Pairs of these wheels carry a 1,520 kg tracked vehicle on its rubber tracks, one wheel at each end of a turning axle. Measured outward from the track's middle plane, the 20 mm axle ends at 88 mm with an M8 thread, and a 25 mm ring on it offers a shoulder at 59.5 mm. A fixed hub tube, 52 mm across, ends at 55 mm. The track's inner face lies 80 mm from the axle's centre; its guide horns end at 37 mm and its edge is at 115 mm. The next axle is 182 mm away. On a ridge one wheel may bear 3.7 kN, at track speeds up to 2 m/s, in mud and grit. The yearly need is 1,280.

At 1,280 a year a sand-casting pattern pays, and A356 keeps 32 wheels per vehicle light. Tread, faces and bore are turned afterwards.

The tread is 160 mm across and runs from 40 to 98 mm, which leaves 3 mm of play to the horns. Three oval spokes, 14 × 26 mm with the long way along the axle, join rim and hub and let mud fall out. Rim and hub have 3° of draft both ways from the spokes' middle plane, so the pattern parts there. The rim is 8 mm thick at that plane.

The hub starts at 59.5 mm against the ring, so it clears the fixed tube by 4.5 mm. Its bore ends at 90 mm, 2 mm beyond the axle. One countersunk M8 screw therefore clamps the wheel on the shoulder and not on the axle's end. The hub's nose ends at 108 mm, inside the track's edge.

The part in CadQuery (millimetres):

```python
"""Road wheel."""

import math
import cadquery as cq

CLEAR = {3: 3.4, 4: 4.5, 5: 5.5, 6: 6.6, 8: 9, 10: 11, 12: 13.5, 16: 18}
SINK = 2.24  # ISO 10642 head, in thread diameters
BEARING_6004 = (20, 42, 12)
HUB_SEAL = (25, 42, 7)
WEAR_RING_L = 12.5
HORN_GAP = 34
HORN_T = 20
WHEEL_D = 160
GUIDE_PLAY = 3  # between the horns and the rims that flank them
RIM_IN, RIM_OUT, RIM_T = HORN_GAP / 2 + HORN_T + GUIDE_PLAY, 98, 7  # the rim's faces, from the middle of the track
WHEEL_HUB_D = 58
WHEEL_NOSE = 108
SPOKE_Z = 78
SPOKE = (14, 26)
HUB_HALF = 55
AXLE_HALF = 88


def turned(points):
    """A piece turned about Z from its half section (radius, z)."""
    return cq.Workplane("XZ").polyline(points).close().revolve(360, (0, 0, 0), (0, 1, 0))


HUB_SEAT = HUB_HALF - HUB_SEAL[2] - 1 - BEARING_6004[2]
WHEEL_BACK = HUB_SEAT + BEARING_6004[2] + WEAR_RING_L
BORE_R = BEARING_6004[0] / 2 + 0.02
WHEEL_BORE = [(0, WHEEL_BACK), (0, AXLE_HALF + 2), (BORE_R, AXLE_HALF + 2), (BORE_R, WHEEL_BACK + 0.5), (BORE_R + 0.5, WHEEL_BACK)]


def road_wheel_casting():
    """Rim, hub and three oval spokes, drafted both ways from the plane of the spokes."""
    lean = lambda z: abs(z - SPOKE_Z) * math.tan(math.radians(3))
    inner, outer, hub = WHEEL_D / 2 - RIM_T - 1, WHEEL_D / 2, WHEEL_HUB_D / 2
    casting = turned([(inner, SPOKE_Z), (inner + lean(RIM_IN), RIM_IN), (outer, RIM_IN), (outer, RIM_OUT), (inner + lean(RIM_OUT), RIM_OUT)])
    casting = casting.union(
        turned([(0, WHEEL_BACK), (hub - lean(WHEEL_BACK), WHEEL_BACK), (hub, SPOKE_Z), (hub - lean(WHEEL_NOSE), WHEEL_NOSE), (0, WHEEL_NOSE)])
        .faces(">Z").edges().fillet(5)
    )
    spoke = (
        cq.Workplane("YZ", origin=(hub - 8, 0, SPOKE_Z))
        .ellipse(SPOKE[0] / 2, SPOKE[1] / 2)
        .extrude(inner - hub + 12)
    )
    for k in range(3):
        casting = casting.union(spoke.rotate((0, 0, 0), (0, 0, 1), 120 * k))
    return casting.edges("%BSPLINE").fillet(2.5)


result = (
    road_wheel_casting()
    .cut(turned(WHEEL_BORE))
    .faces(">Z").workplane(origin=(0, 0, WHEEL_NOSE))
    .cskHole(CLEAR[8], SINK * 8, 90)
)
```
